Twelve motor coils must be joined as three phases in star; this ring carries the wires. z = 0 faces the coils, which start at z = 1.3.

- Support: a rim at z = 5, 119 to 123 mm across, with notches 6.15 mm wide and 3.5 mm deep at 30°, 150° and 270°.
- Room: 126 mm bore outside; a 74.8 mm rotor passes inside; the brake starts at z = −12.
- Coils: every 30°. A phase links four coils 90° apart, starting at 90°, 60° and 30°. Each coil end is two 1.12 mm wires.
- Star crimp: 5 × 7 × 4.2 mm, near 346°.
- Phase socket at 60°: terminals at radius 54.5 mm, 6.35 mm apart; 1.54 mm posts at radius 58.5 mm, 18 mm apart.
- Sensor socket at 120°: terminals at radius 58.3 mm, 3 mm apart; posts at 54.5 mm, 5 mm apart.

Resin later fills it. 600 V link, 100 °C. 5,000 a year.

Phases at 600 V must not touch, so each gets its own lane. Five concentric channels, 4 mm apart from radius 42.5 to 58.5 mm, hold the links of three phases, the phase starts with the star point, and the sensor leads. They are 4.5 mm deep with 1.4 mm walls, open away from the coils, so wires are laid in from above and resin can fill them.

PBT-GF30 V0 is moulded with a straight pull and 1° draft. The 1.5 mm floor has slots of 2 × 5.6 mm through which paired coil ends rise at a slant.

The star crimp is wider than one 2.6 mm channel. Its 6.6 × 12 mm pocket opens into the next channel, where that phase has no link. Two barriers stand between the phase terminals.

A 5 mm skirt spaces the floor from the support rim, and three tabs drop into the notches to fix the angle to one of three positions, 120° apart. The temperature sensor's leads, which rise from the coil at 120°, show the right one: only there do they meet their holes.

The part in CadQuery (millimetres):

```python
"""Wiring ring. z = 0 is the face toward the coils; the channels are open to the rear."""

from math import cos, degrees, radians, sin, tan
import cadquery as cq

DRAFT = 3
SENSOR_ANGLE = 120
SKIRT_L, RING_FLOOR, CHANNEL_DEPTH, CHANNEL_WALL, CHANNEL_PITCH = 5, 1.5, 4.5, 1.4, 4
CHANNELS = *LINK_RADII, TERMINAL_R, SENSOR_R = [42.5 + k * CHANNEL_PITCH for k in range(5)]
TAB_ANGLES = (30, 150, 270)
TAB_W = 6
TAB_L = 3
FIRST_COILS, PHASE_ANGLE, STAR_ANGLE = (90, 60, 30), 60, 346  # U, V, W; their socket; their crimp
WIRE_SLOT = (2, 5.6)
WIRE_SLOT_AT = 4.7
START_SLOT_L = 3.2  # the two wires of phase V rise side by side to their terminal
STAR_POCKET_L = 12
PHASE_PITCH = 6.35
TWO_POLE_PITCH = 3


def polar(radius, angle):
    return radius * cos(radians(angle)), radius * sin(radians(angle))


def turned(point, angle):
    c, s = cos(radians(angle)), sin(radians(angle))
    return point[0] * c - point[1] * s, point[0] * s + point[1] * c


def rising(height, angle=DRAFT):
    """How far a drafted wall of that height leans."""
    return height * tan(radians(angle))


def beside(angle, radius, side):
    """The angle that lies so many millimetres further round at that radius."""
    return angle + degrees(side / radius)


def facing(radius, angle):
    """The place at that radius and angle, with x pointing outward."""
    return cq.Location(cq.Vector(*polar(radius, angle), 0), cq.Vector(0, 0, 1), angle)


LINKS = [(a, a + 90, radius) for first, radius in zip(FIRST_COILS, LINK_RADII) for a in range(first, first + 270, 90)]
OUTER_STARTS = [(first, TERMINAL_R, 1 if first < PHASE_ANGLE else -1) for first in FIRST_COILS[::2]]
STAR_ENDS = [(first + 270, TERMINAL_R, 1 if first + 270 < STAR_ANGLE else -1) for first in FIRST_COILS]
COIL_ENDS = [*[end for a, b, radius in LINKS for end in ((a, radius, 1), (b, radius, -1))], *OUTER_STARTS, *STAR_ENDS]
SENSOR_TAILS = [(SENSOR_R - 0.2, k * TWO_POLE_PITCH / 2) for k in (1, -1)]
PHASE_POSTS, SENSOR_POSTS = [(SENSOR_R - 0.7, k * 9) for k in (1, -1)], [(TERMINAL_R, k * 2.5) for k in (1, -1)]
RING_POST_D = 1.6

half, lean = CHANNEL_WALL / 2, rising(CHANNEL_DEPTH, 1)
walls = [CHANNELS[0] + (k - 0.5) * CHANNEL_PITCH for k in range(len(CHANNELS) + 1)]
crest, rim = -RING_FLOOR - CHANNEL_DEPTH, walls[-1]
comb = [p for r in walls for p in ((r - half, -RING_FLOOR), (r - half + lean, crest), (r + half - lean, crest), (r + half, -RING_FLOOR))]
profile = [
    (walls[0] - half - lean, 0),
    *comb[1:-1],
    (rim + half + lean, 0),
    (rim + half - lean, SKIRT_L),
    (rim - half + lean, SKIRT_L),
    (rim - half, 0),
]
section = (
    cq.Sketch()
    .polygon([*profile, profile[0]])
    .reset()
    .vertices(cq.selectors.BoxSelector((0, -RING_FLOOR - 0.1, -1), (2 * rim, -RING_FLOOR + 0.1, 1)))
    .fillet(0.2)
    .reset()
    .vertices(cq.selectors.NearestToPointSelector((rim - half, 0, 0)))
    .fillet(0.3)
    .reset()
)
ring = cq.Workplane("XZ").placeSketch(section).revolve(360, (0, 0, 0), (0, 1, 0))

tabs = (
    cq.Workplane("XY", origin=(0, 0, SKIRT_L))
    .pushPoints([facing(rim - 0.05, a) for a in TAB_ANGLES])
    .rect(CHANNEL_WALL - 0.3, TAB_W)
    .extrude(TAB_L, taper=1)
)
ring = ring.union(tabs)

# barriers between the phase terminals
barriers = (
    cq.Workplane("XY", origin=(0, 0, -RING_FLOOR))
    .pushPoints([facing(TERMINAL_R, beside(PHASE_ANGLE, TERMINAL_R, k * PHASE_PITCH / 2)) for k in (1, -1)])
    .rect(CHANNEL_PITCH, CHANNEL_WALL)
    .extrude(-CHANNEL_DEPTH, taper=1)
)
ring = ring.union(barriers)

# the star crimp's pocket opens into the next channel, where no link runs
pocket = (
    cq.Workplane("XY", origin=(0, 0, -RING_FLOOR))
    .pushPoints([facing(TERMINAL_R - CHANNEL_PITCH / 2, STAR_ANGLE)])
    .rect(CHANNEL_PITCH, STAR_POCKET_L)
    .extrude(-CHANNEL_DEPTH, taper=-1)
)
ring = ring.cut(pocket)

# the ways of the coil ends and sensor leads, and holes for the sockets' posts
openings = (
    cq.Sketch()
    .push([facing(r, beside(a, r, way * WIRE_SLOT_AT)) for a, r, way in COIL_ENDS])
    .rect(*WIRE_SLOT)
    .reset()
    .push([facing(TERMINAL_R, PHASE_ANGLE)])
    .rect(WIRE_SLOT[0], START_SLOT_L)
    .reset()
    .vertices()
    .fillet(0.8)
    .reset()
    .push([turned((SENSOR_R, y), SENSOR_ANGLE) for _, y in SENSOR_TAILS])
    .circle(WIRE_SLOT[0] / 2 - 0.05)
    .reset()
    .push([*[turned(p, PHASE_ANGLE) for p in PHASE_POSTS], *[turned(p, SENSOR_ANGLE) for p in SENSOR_POSTS]])
    .circle(RING_POST_D / 2)
    .reset()
)
ring = ring.cut(cq.Workplane("XY").placeSketch(openings).extrude(-RING_FLOOR))

result = ring
```
